- Job: this crossbar ties two legs of a laundry cart into a rigid rectangle. Two per cart, 100,000 a year.
- Legs: tubes of 16 mm with a 14.6 mm bore, their axes 212 mm either side of the bar's middle. The bar enters each through a 9.9 mm hole in the inner wall and ends 4 mm past the leg's axis.
- At each end it holds a threaded steel insert for good: a shank 7.6 mm thick and 16 mm long, with a 3 mm cross hole 12.5 mm from the bar's end. The insert's 9.6 mm head sits on that end. The insert must neither turn nor pull out.
- Elastic straps, 25 mm wide, slide over it or wrap it 58 mm either side of the middle.
- Worst load: 108 N sideways at the middle, and 13.4 N at each elastic strap, square to that. No lasting bend.
- Damp washing hangs close by.

Taken as free at its ends, the bar sees 108 x 424 / 4 = 11,400 N·mm at the middle. A 10 x 1 mm steel tube has a section modulus of 58 mm³, so with the elastic's pull the stress is about 200 MPa against a yield of 355. An 8 x 1 mm tube would pass 330.

The length follows from the legs: 2 x (212 + 4) = 432 mm.

A 10 mm tube doesn't enter a 9.9 mm hole, and its 8 mm bore is loose on the shank. Swaging the last 16 mm cures both: the bore closes on the 7.6 mm shank and the outside drops to 9.6 mm. The reduced part starts 4 mm before the leg's face. Two opposite dimples, pressed into the insert's cross hole, stop it from turning or pulling out.

The tube is sawn and powder coated before swaging. Between the ends it stays plain and round, so the elastic slides on a smooth surface.

The part in CadQuery (millimetres):

```python
"""Long bar."""

import cadquery as cq

OUTER_Y = 212
BAR_D = 10
BAR_WALL = 1
BAR_PAST = 4
INSERT_D = 7.6
INSERT_L = 16
CRIMP_RAMP = 2
DIMPLE_D, DIMPLE_H, DIMPLE_AT = 3, 0.8, 12.5  # the crimp's two dimples, from the bar's end
BAR_BORE = BAR_D - 2 * BAR_WALL
CRIMP_D = INSERT_D + 2 * BAR_WALL
leg_y = OUTER_Y

end = leg_y + BAR_PAST
neck = end - INSERT_L
bar = (
    cq.Workplane("XY")
    .polyline([
        (BAR_D / 2, 0), (BAR_D / 2, neck - CRIMP_RAMP), (CRIMP_D / 2, neck), (CRIMP_D / 2, end),
        (INSERT_D / 2, end), (INSERT_D / 2, neck), (BAR_BORE / 2, neck - CRIMP_RAMP), (BAR_BORE / 2, 0),
    ])
    .close()
    .revolve(360, (0, 0, 0), (0, 1, 0))
)
for side in (-1, 1):
    inward = cq.Vector(-side, 0, 0)
    surface = cq.Vector(side * CRIMP_D / 2, end - DIMPLE_AT, 0)
    bump = cq.Solid.makeCone(DIMPLE_D / 2, DIMPLE_D / 3, BAR_WALL / 2 + DIMPLE_H,
                             surface + inward * (BAR_WALL / 2), inward)
    dent = cq.Solid.makeCone(DIMPLE_D / 2, DIMPLE_D / 6, DIMPLE_H, surface, inward)
    bar = bar.union(bump).cut(dent)

result = bar.mirror("XZ", union=True)
```
